Behind a servo motor's rear shield, next to a winding allowed 155 °C, sits an aluminium encoder housing that must stay cooler and yet be centred on the motor, and the 3 mm between their faces is where this piece goes. Both neighbours have the same hollow section with walls 5 thick: a cross 96 across with lobes 59 wide, its lower corners filled out to a radius of 57. Only the shield's left and right sides are sunk 0.8 on the outside, over a width of 37, which leaves its wall 4.2 there. Measured from the shaft's axis, M5 screws pass at (±26, 26) and (±35, -35) inside steel sleeves 8 across and 3 long that take all the clamp force, and a rubber gasket squeezed to 0.6 lies against each neighbour; 6,000 sets are built a year.

With two gaskets of 0.6 in a gap of 3, the ring is 1.8 thick. It is moulded in PPS with 40 percent glass, which conducts far less heat than aluminium and keeps its shape beside a class F winding. The steel sleeves carry the screws, so the plastic sees only the gaskets' pressure and does not creep under clamp load.

Eight lips on each face are there for the centring, two each at left, right, top and bottom, 10 either side of the middle. They are 2 thick and 2.5 high, so they reach 1.9 past the gasket into each neighbour, with 0.2 of play to its wall. With none at the top, lips stop the encoder housing from rising on the ring but not from sinking: it can drop 0.5, until its holes of 6 rest on the M5 screws. The two at the top stop it about 0.25 down on the ring, as the lips' draft adds a little to their play. The ring itself can sink 0.15 before its sleeves, bored 5.3, rest on the screws, so this end of the housing drops about 0.4 at most. The band is 6 wide to carry them, and its outer edge stays 1.5 inside the neighbours' outline, or 0.7 where the shield's sides are sunk. Holes of 8.1 locate the sleeves, which are bonded in so that ring and sleeves go on as one unit.

The model, in build123d:

```python
"""Insulating ring. Keeps the winding's heat from the encoder housing."""

import math
from functools import cache
from build123d import *

SHAFT_HEIGHT = 48
DRAFT = 0.6
HALF = SHAFT_HEIGHT
LOBE, COVE_R, CORNER_R = 29.5, 7, 57
SHIELD_END = 175
TUBE_Z = 178
TUBE_WALL, PORT_D = 5, 12
PORTS = [(26, 26), (-26, 26), (35, -35), (-35, -35)]  # the four long housing screws
LIMITER_D = 8
LIMITER_PLAY = 0.1
GASKET_INSET = 1.5
THIN_GAP = 0.6
LIP_H = 2.5
LIP_T = 2
LIP_PLAY = 0.2
Z = Vector(0, 0, 1)


def drafted(sketch, start, end, angle=DRAFT, plane=Plane.XY, tip_r=0):
    """The sketch at start, drawn to end along the plane's normal and narrowing by the draft angle; tip_r rounds its far edges."""
    solids = []
    for face in sketch.faces():
        solid = Solid.extrude_taper(face if face.normal_at().Z > 0 else -face, (0, 0, abs(end - start)), angle)
        if tip_r:
            solid = solid.fillet(tip_r, solid.faces().sort_by(Axis.Z)[-1].edges())
        solids.append((solid if end > start else solid.mirror(Plane.XY)).moved(plane.location * Pos(0, 0, start)))
    return solids


@cache
def body_outline(side=HALF, top=None, corner_r=0, inset=0):
    """The cross of four lobes. corner_r fills the two lower coves out to that radius."""
    side, top, lobe = side - inset, (top or side) - inset, LOBE - inset
    with BuildSketch() as outline:
        Rectangle(2 * side, 2 * lobe)
        with Locations((0, -side)):
            Rectangle(2 * lobe, side + top, align=(Align.CENTER, Align.MIN))
        fillet([v for v in outline.vertices() if abs(abs(v.X) - lobe) + abs(abs(v.Y) - lobe) < 0.01], COVE_R + inset)
        if corner_r:
            with BuildSketch(mode=Mode.PRIVATE) as lower:
                Rectangle(2 * side, side, align=(Align.CENTER, Align.MAX))
                Circle(corner_r - inset, mode=Mode.INTERSECT)
            add(lower.sketch)
        tips = [v for v in outline.vertices() if abs(max(abs(v.X), abs(v.Y)) - (top if v.Y > lobe + 0.01 else side)) + abs(min(abs(v.X), abs(v.Y)) - lobe) < 0.01]
        fillet(tips, 1.2)
    return outline.sketch


@cache
def tube_room(inset=TUBE_WALL, port_d=PORT_D):
    """The inside of the encoder housing, round its four screw ports."""
    with BuildSketch() as room:
        add(body_outline(corner_r=CORNER_R, inset=inset))
        with Locations(*PORTS):
            Circle(port_d / 2, mode=Mode.SUBTRACT)
        fillet([v for v in room.vertices() if min(math.dist((v.X, v.Y), p) for p in PORTS) < port_d / 2 + 0.01], 1.5)
    return room.sketch


@cache
def joint_face(wall, port_d, hole_d):
    """The band that gaskets and insulators cover at each end of the encoder housing."""
    with BuildSketch() as band:
        add(body_outline(corner_r=CORNER_R, inset=GASKET_INSET))
        add(tube_room(wall, port_d), mode=Mode.SUBTRACT)
        with Locations(*PORTS):
            Circle(hole_d / 2, mode=Mode.SUBTRACT)
    return band.sketch


def pilot_lips():
    """Eight lips that centre an insulator inside its neighbours' walls, two on each side; those at the top keep the encoder housing from sinking."""
    with BuildSketch() as lips:
        for turn in (0, 90, 180, 270):
            for side in (-1, 1):
                with Locations(Rot(0, 0, turn) * Pos(HALF - TUBE_WALL - LIP_PLAY - LIP_T / 2, side * 10)):
                    RectangleRounded(LIP_T, 12, 0.6)
    return lips.sketch


INSULATOR_T = TUBE_Z - SHIELD_END - 2 * THIN_GAP
INSULATOR_WALL = TUBE_WALL + LIP_PLAY + LIP_T + 0.3

with BuildPart() as ring:
    extrude(joint_face(INSULATOR_WALL, PORT_D + 1, LIMITER_D + LIMITER_PLAY), INSULATOR_T, dir=Z)
    add(drafted(pilot_lips(), INSULATOR_T, INSULATOR_T + LIP_H, 4))
    add(drafted(pilot_lips(), 0, -LIP_H, 4))

result = ring.part
```
